- Job: close the rear of a drone's equipment bay and hold the front end of the tail's keel plate.
- Coordinates: x from the midline, z from the chord plane.
- Skins: inner faces at about z = 53 and -44 on the midline. At x = ±50 the body meets the thin wing in a sharp inside crease.
- Two longerons, 3 mm thick, cross at x = ±43.5, come up from below and are halved at z = 2.
- A deck in front, 3 mm thick, has 16 mm tabs at x = ±20 with its underside at z = 26.
- The keel, 3 mm thick, stands behind at x = -4.5 and has tabs 8 mm high centred at z = 10 and 38.
- Screw blocks 12 mm wide are bonded to both faces on the midline, between z = -40 and -19.
- Cooling air and the tail's leads pass aft.
- The tail rotor lifts with 32 N, 155 mm behind; the skins share this moment.
- One per aircraft, 150 aircraft a year.

The plate has to hold the keel firmly and still let air and leads through. It is laser-cut from 3 mm plywood, varnished and bonded to both skins along an outline that reaches 72 mm each side. That carries it past the body into the wing roots. The skins can then take most of the tail's 32 N × 155 mm = 5 N m.

Slots of 3.15 mm, open below, take the longerons. Closed slots take the tabs of deck and keel.

Two openings, 30 × 38 and 22 × 38 mm, pass air and leads. They are unequal because the keel stands off the midline. The post between them is 16 mm wide, with 6 to 7 mm of wood on each side of the keel's slot. On the midline the plate is solid below z = -19, as a bond face for the screw blocks.

Four 6 mm round reliefs clear the creases between body and wing, where a sharp corner of plywood would touch the skin first.

The part in build123d (millimetres):

```python
"""Rear bulkhead, drawn lying flat: the plate's y is the height above the chord plane (the brief's z), and its z points aft."""

import math
from bisect import bisect
from build123d import *

HALF_SPAN = 800
NOSE_Y, TAIL_Y = 403, -343
JOINT_X = 222
LEAD_Y, LEAD_SWEEP = 154, 31.5  # leading edge at the joint
TRAIL_Y, TRAIL_SWEEP = -232, 22.4
WEDGE = 0.1  # slope of the flat rear part of the upper surface
CROWN = 0.68  # share of the chord that is curved
UNDER = 0.7  # depth of the lower surface against the upper one
TIP_X, TIP_RAKE, TIP_END = 694, 126, 801  # the leading edge curves back from TIP_X, by TIP_RAKE at TIP_END
TIP_ROUND = 48  # the section closes over this last stretch of span
CUSP_X, CUSP_SLOPE, CUSP_EASE = 165, 1.8, 90  # the trailing edge runs back into the tail
BODY_HALF, WIDEST_Y = 76, 200
BODY = [
    (TAIL_Y, 30.5, 1.37, 1.17, 20, 0.30),
    (-320, 35, 1.30, 1.0, 21, 0.34),
    (-270, 39.5, 1.24, 0.75, 24, 0.45),
    (-150, 46, 1.15, 0.5, 38, 0.84),
    (-50, 56, 1.00, 0.2, 52, 1.05),
    (50, 67, 0.87, 0.0, 59, 1.10),
    (WIDEST_Y, BODY_HALF, 0.77, 0.0, 62, 1.08),
    (275, 73.5, 0.74, 0.0, 62, 0.99),
    (320, 67, 0.71, 0.0, 58, 0.92),
    (362, 48.5, 0.71, 0.0, 52, 0.90),
    (385, 29.5, 0.73, 0.0, 49, 0.90),
    (NOSE_Y, 0, 0.75, 0.0, 46, 0.90),
]
WALL = 0.7
EDGE = WALL + 0.01  # height of each skin at the trailing edge
SEAM = 0.05  # half of the glue line between two skins
BOND = 0.15  # thickened epoxy between a skin and its frame
PLY, SLOT = 3, 3.15
TAB = 16
LAP_Z = 2  # where crossing webs are halved
BAY_HALF = 42
LONGERON_X = BAY_HALF + PLY / 2
REAR_WALL_Y = -150
CREASE_X = 49.5  # the rear bulkhead is relieved where body and wing meet
KEEL_X = -4.5
KEEL_TABS_Z = (10, 38)
POWER_DECK_Z = 26
POWER_TAB_X = 20


def tan(degrees):
    return math.tan(math.radians(degrees))


def curve(xs, ys):
    """The natural cubic spline through a column of sizes, as a function."""
    steps = [b - a for a, b in zip(xs, xs[1:])]
    rates = [(b - a) / h for a, b, h in zip(ys, ys[1:], steps)]
    bend = [0.0] * len(xs)
    for _ in range(40):
        for i in range(1, len(xs) - 1):
            bend[i] = (6 * (rates[i] - rates[i - 1]) - steps[i - 1] * bend[i - 1] - steps[i] * bend[i + 1]) / (2 * (steps[i - 1] + steps[i]))

    def value(x):
        i = min(max(bisect(xs, x) - 1, 0), len(steps) - 1)
        t = (x - xs[i]) / steps[i]
        return ys[i] + t * (ys[i + 1] - ys[i]) - t * (1 - t) * ((2 - t) * bend[i] + (1 + t) * bend[i + 1]) * steps[i] ** 2 / 6

    return value


body_y, body_half, *body_columns = zip(*BODY)
half_squared = curve(body_y, [w * w for w in body_half])
aspect, fullness, blend, belly = (curve(body_y, column) for column in body_columns)


def lead(x):
    out = max(abs(x) - TIP_X, 0) / (TIP_END - TIP_X)
    return LEAD_Y - (abs(x) - JOINT_X) * tan(LEAD_SWEEP) - TIP_RAKE * (1 - math.sqrt(max(1 - out * out, 0)))


def trail(x):
    cusp = CUSP_SLOPE * (math.hypot(max(CUSP_X - abs(x), 0), CUSP_EASE) - CUSP_EASE)
    return TRAIL_Y - (abs(x) - JOINT_X) * tan(TRAIL_SWEEP) - cusp


def crown(x, y):
    """0 at the wing's leading edge, 1 where its flat rear part begins."""
    return 1 - max(1 - (lead(x) - y) / (CROWN * (lead(x) - trail(x))), 0) ** 3


def height_squared(x, y):
    """Wing and body, blended into one surface. Negative ahead of the outline."""
    closing = max(1 - (max(abs(x) - HALF_SPAN + TIP_ROUND, 0) / TIP_ROUND) ** 3, 0)
    wing = (WEDGE * max(y - trail(x), 0) * closing) ** 2 * crown(x, y)
    if abs(x) > CUSP_X:
        return wing
    body = aspect(y) ** 2 * (half_squared(y) - x * x) * (1 + max(fullness(y), 0) * (x / 40) ** 2)
    size = blend(y) ** 2
    return max(wing, body) + max(1 - abs(wing - body) / size, 0) ** 3 * size / 6


def height(x, y, side):
    """Distance of the outer surface from the chord plane: side 1 above, -1 below."""
    share = 1 if side > 0 else UNDER + (belly(max(y, TAIL_Y)) - UNDER) * math.exp(-((x / BODY_HALF) ** 4))
    return SEAM + share * math.sqrt(max(height_squared(x, y), 0)) + EDGE * max(crown(x, y), 0)


def normal(x, y, side):
    step = math.copysign(1e-5, x)
    z = height(x, y, side)
    return Vector((height(x - step, y, side) - z) / step, (height(x, y - abs(step), side) - z) / abs(step), side).normalized()


def inner(x, y, side, depth=WALL + BOND):
    """The z of the surface that lies a depth under the outer one. By default: of what is bonded inside a skin."""
    n = normal(x, y, side)
    downhill = math.atan2(n.Y, n.X)
    lean = math.degrees(math.acos(abs(n.Z)))
    ball = [(depth * math.sin(math.radians(a)), depth * math.cos(math.radians(a))) for a in ([lean] if lean < 20 else range(20, 91, 5))]
    return side * min(height(x + r * math.cos(downhill), y + r * math.sin(downhill), side) - h for r, h in ball)


CUT = Mode.SUBTRACT


def wall_at(y):
    return Plane.XZ.offset(-y).location


def discs(d, points, plane=Plane.XY):
    """A sketch of equal circles, for bosses and holes."""
    with BuildSketch(plane) as sketch:
        with Locations(*points):
            Circle(d / 2)
    return sketch.sketch


def oblongs(width, length, radius=0, points=((0, 0),), plane=Plane.XY):
    with BuildSketch(plane) as sketch:
        with Locations(*points):
            RectangleRounded(width, length, radius) if radius else Rectangle(width, length)
    return sketch.sketch


def evenly(first, last, count):
    return [first + (last - first) * k / count for k in range(count + 1)]


def web(place, places):
    """The outline of an upright plate between the skins."""
    def edge(side):
        faces = [[(place * Pos(s, 0, t)).position for t in (PLY / 2, -PLY / 2)] for s in places]
        return [(s, side * min(side * inner(p.X, p.Y, side) for p in pair)) for s, pair in zip(places, faces)]

    top, bottom = edge(1), edge(-1)
    with BuildSketch() as sketch:
        with BuildLine():
            Spline(*top)
            Line(top[-1], bottom[-1])
            Spline(*bottom)
            Line(bottom[0], top[0])
        make_face()
    return sketch.sketch


def laps(places, side, width=SLOT):
    """Halving slots, open toward that side."""
    return oblongs(width, 100, 0, [(s, LAP_Z + side * 50) for s in places])


def plate(shape, *holes):
    with BuildPart() as piece:
        with BuildSketch():
            add(shape)
            for hole in holes:
                add(hole, mode=CUT)
        extrude(amount=PLY / 2, both=True)
    return piece.part


def deck_slots():
    return oblongs(TAB + 0.15, SLOT, 0, [(s * POWER_TAB_X, POWER_DECK_Z + PLY / 2) for s in (1, -1)])


def keel_slots():
    return oblongs(SLOT, TAB / 2 + 0.15, 0, [(KEEL_X, z) for z in KEEL_TABS_Z])


result = plate(web(wall_at(REAR_WALL_Y), evenly(-72, 72, 48)), laps((LONGERON_X, -LONGERON_X), -1), deck_slots(), keel_slots(), oblongs(30, 38, 8, [(19, 0)]), oblongs(22, 38, 8, [(-23, 0)]), discs(6, [(s * (CREASE_X + 1.6), inner(CREASE_X, REAR_WALL_Y, side) + side * 1.6) for s in (1, -1) for side in (1, -1)]))
```
